The tailgate of a small load carrier is a welded frame of 25 mm square steel tube, 781.6 mm long and 217 mm high outside, with one upright rib in the middle; this piece closes its outer face. From the frame's centre, the screws of two latches pass through it into the end posts at 378.3 mm to either side, 51.5 and 85.5 mm up, size M5. On a 15 degree slope a 300 kg load of soil or slabs can lean on the gate with 760 N. It is knocked about and stands outdoors; one goes on each machine, 100 a year.

The frame carries the gate, so the skin only has to span between its tubes. The middle rib splits it into two panels of about 353 x 167 mm. The leaning load spreads to 760 / (2 x 353 x 167) = 0.0064 MPa. At 1.2 mm, with the edges treated as hinged at their welds, the bending stress is about 80 MPa, against at least 140 MPa yield for DC01.

DC01 is flat and smooth, and it is stitch welded to the frame, then powder coated with it. The skin is cut to the frame's outline, so its edges end flush with the tubes.

Four 5.5 mm holes let the latch screws through. Outline and holes are laser cut together, and nothing is bent.

The model, in CadQuery:

```python
"""Gate skin."""

import cadquery as cq

SIDES = (-1, 1)
CLEAR = {3: 3.2, 4: 4.5, 5: 5.5, 6: 6.6, 8: 9, 10: 11, 16: 16.5}
BED_W = 840
FLOOR_Z, BED_TOP = 480, 700
TUBE, WALL_GAP = 25, 3
SKIN_T = 1.2
LATCH_Z = 660
LATCH_SCREW = (-8, 17)
WALL_LOW = FLOOR_Z + WALL_GAP
WALL_H = BED_TOP - WALL_LOW
GATE_L = BED_W - 2 * (SKIN_T + TUBE + WALL_GAP)

LATCH_HOLES = [LATCH_Z + side * LATCH_SCREW[1] - WALL_LOW - WALL_H / 2 for side in SIDES]  # above a wall's middle
length = GATE_L
high = WALL_H
latch_ends = SIDES

result = (
    cq.Workplane("XY")
    .rect(length, high)
    .pushPoints([(end * (length - TUBE) / 2, y) for end in latch_ends for y in LATCH_HOLES])
    .circle(CLEAR[5] / 2)
    .extrude(SKIN_T)
)
```
